Two identical halves, 6,000 a year, meet metal to metal across the pipe to enclose a butterfly valve; each ends in a KF25 port (ISO 2861, 24 mm bore, clamps bored 30 to 32 mm needing 9 mm behind the rim) at most 37 mm from the joint. Measured from joint and pipe axis, each half houses a rubber seat 34.8 mm across and 10.8 mm deep, to be squeezed 0.8 mm endwise, with a lip outside 28.6 mm reaching 12 mm; two 14 mm bushes lie on the joint 16 to 28 mm either side of the axis, a 10.85 mm stem leaves one side, and there a handle sleeve rests 37.5 mm up, its 19.68 mm notch straddling both halves. Loads are 16 bar or vacuum and 800 N along the pipe from the bushes, at -9 to 93 °C with wash-down, all within 45 mm of the axis.

Rust, pressure and vacuum point to 304. A 78 mm bar blank would weigh 1.28 kg for a part of about 0.4 kg, so at 6,000 a year the half is forged, then turned from both sides and milled on the joint.

The pocket is 35 mm across and 10 mm deep, which leaves 0.8 mm of the seat to squeeze on a rounded land. The lip groove runs to 12.5 mm, giving displaced rubber somewhere to go.

The plate is 9.8 mm thick, so a pair fills the sleeve's notch with 0.08 mm to spare, and its rim is cut flat at 37.5 mm. Half-round bush seats are milled into the joint, with a 12.5 mm way out for the stem. Four 5.1 mm holes on a 67 mm circle take M5 screws, close enough to line up the halves.

The neck is 29.5 mm with only R0.5 at the taper, so a 30 mm clamp bears on the flank.

The model, in OpenSCAD:

```openscad
// Body half. Joint face on z = 0, flange up, stem along +X.

$fn = 192;
eps = 0.01;
ARC_STEP = 7.5;  // degrees per facet of a fillet

EDGE = 0.4;  // edge break
KF_D = 40;
KF_RIM = 3;
KF_TAPER = 15;
KF_RECESS_D = 26.2;  // takes the centring ring
KF_RECESS = 2.5;
HALF_L = 33.5;
BODY_D = 78;
PLATE_T = 9.8;
BOSS_D = 49;
BOSS_END = 15;
CONE_END = 18.5;
NECK_D = 29.5;
NECK_BLEND = 2;
CLAMP_BLEND = 0.5;  // small, so that every KF25 clamp (bored 30 to 32) bears on the taper
BORE = 24;  // that of KF25 tube and centring ring
BOLTS = 4;
BOLT_CIRCLE = 67;
BOLT_START = 45;
BOLT_HOLE = 5.1;  // close, so that the screws line the halves up within the stem's play
POCKET_D = 35;  // seat pocket and lip groove
POCKET = 10;
GROOVE_ID = 28.4;
GROOVE_END = 12.5;
MOUTH = 0.3;  // the pocket's lead-in
LAND_INNER = 0.5;  // the radii of the land that seals on the seat
LAND_OUTER = 1;
STEM_HOLE = 12.5;  // stem passage
CHANNEL_END = 6;  // end radius of the bush seats
LEAD_IN = 0.8;
BUSH_D = 14;
BUSH_L = 12;
BUSH_FROM = 16;  // each bush stands in a recess of the seat, keys it and backs the stem seal
BUSH_END = BUSH_FROM + BUSH_L;
NOTCH_Z = 37.5;  // the notch sits on a flat on the body's rim

RIM_BACK = HALF_L - KF_RIM;
NECK_END = RIM_BACK - (KF_D - NECK_D) / 2 * tan(KF_TAPER);

function point(c) = [c[0], c[1]];
function unit(v) = v / norm(v);

// Points of the fillet of radius r at corner b, on the way from a to c.
function fillet(a, b, c, r) =
    let (
        u = unit(a - b),
        v = unit(c - b),
        half = acos(u * v) / 2,
        centre = b + unit(u + v) * r / sin(half),
        first = b + u * r / tan(half) - centre,
        start = atan2(first[1], first[0]),
        sweep = (180 - 2 * half) * sign(cross(b - a, c - b)),
        steps = ceil(abs(sweep) / ARC_STEP)
    )
    [for (i = [0 : steps]) centre + r * [cos(start + sweep * i / steps), sin(start + sweep * i / steps)]];

// Solid of revolution about Z through (radius, z) or (radius, z, fillet) corners.
module section(corners) {
    n = len(corners);
    rotate_extrude()
        polygon([
            for (i = [0 : n - 1])
                each len(corners[i]) == 3
                    ? fillet(point(corners[(i + n - 1) % n]), point(corners[i]),
                             point(corners[(i + 1) % n]), corners[i][2])
                    : [corners[i]]
        ]);
}

module body() {
    section([
        [0, 0],
        [BODY_D / 2 - EDGE, 0],
        [BODY_D / 2, EDGE],
        [BODY_D / 2, PLATE_T - EDGE],
        [BODY_D / 2 - EDGE, PLATE_T],
        [BOSS_D / 2, PLATE_T, EDGE],
        [BOSS_D / 2, BOSS_END, 2 * EDGE],
        [NECK_D / 2, CONE_END, NECK_BLEND],
        [NECK_D / 2, NECK_END, CLAMP_BLEND],
        [KF_D / 2, RIM_BACK],
        [KF_D / 2, HALF_L, EDGE],
        [0, HALF_L]
    ]);
}

// seat pocket, lip groove, land and bore
module pocket() {
    section([
        [0, -eps],
        [POCKET_D / 2 + MOUTH, -eps],
        [POCKET_D / 2 + MOUTH, 0],
        [POCKET_D / 2, LEAD_IN],
        [POCKET_D / 2, GROOVE_END],
        [GROOVE_ID / 2, GROOVE_END],
        [GROOVE_ID / 2, POCKET, LAND_OUTER],
        [BORE / 2, POCKET, LAND_INNER],
        [BORE / 2, HALF_L + eps],
        [0, HALF_L + eps]
    ]);
}

// bush seats and the stem's way out
module stem_channel() {
    end = BUSH_END + CHANNEL_END;
    rotate([0, 90, 0]) {
        section([
            [0, -end],
            [BUSH_D / 2, -end, CHANNEL_END],
            [BUSH_D / 2, end, CHANNEL_END],
            [0, end]
        ]);
        cylinder(d = STEM_HOLE, h = BODY_D);
    }
}

difference() {
    body();
    pocket();
    translate([0, 0, HALF_L - KF_RECESS])
        cylinder(d = KF_RECESS_D, h = KF_RECESS + eps);
    stem_channel();
    for (i = [0 : BOLTS - 1])
        rotate([0, 0, BOLT_START + i * 360 / BOLTS])
            translate([BOLT_CIRCLE / 2, 0, -eps])
                cylinder(d = BOLT_HOLE, h = PLATE_T + 2 * eps);
    // flat under the sleeve
    translate([NOTCH_Z, -BODY_D / 2, -eps])
        cube([BODY_D, BODY_D, HALF_L + 2 * eps]);
}
```
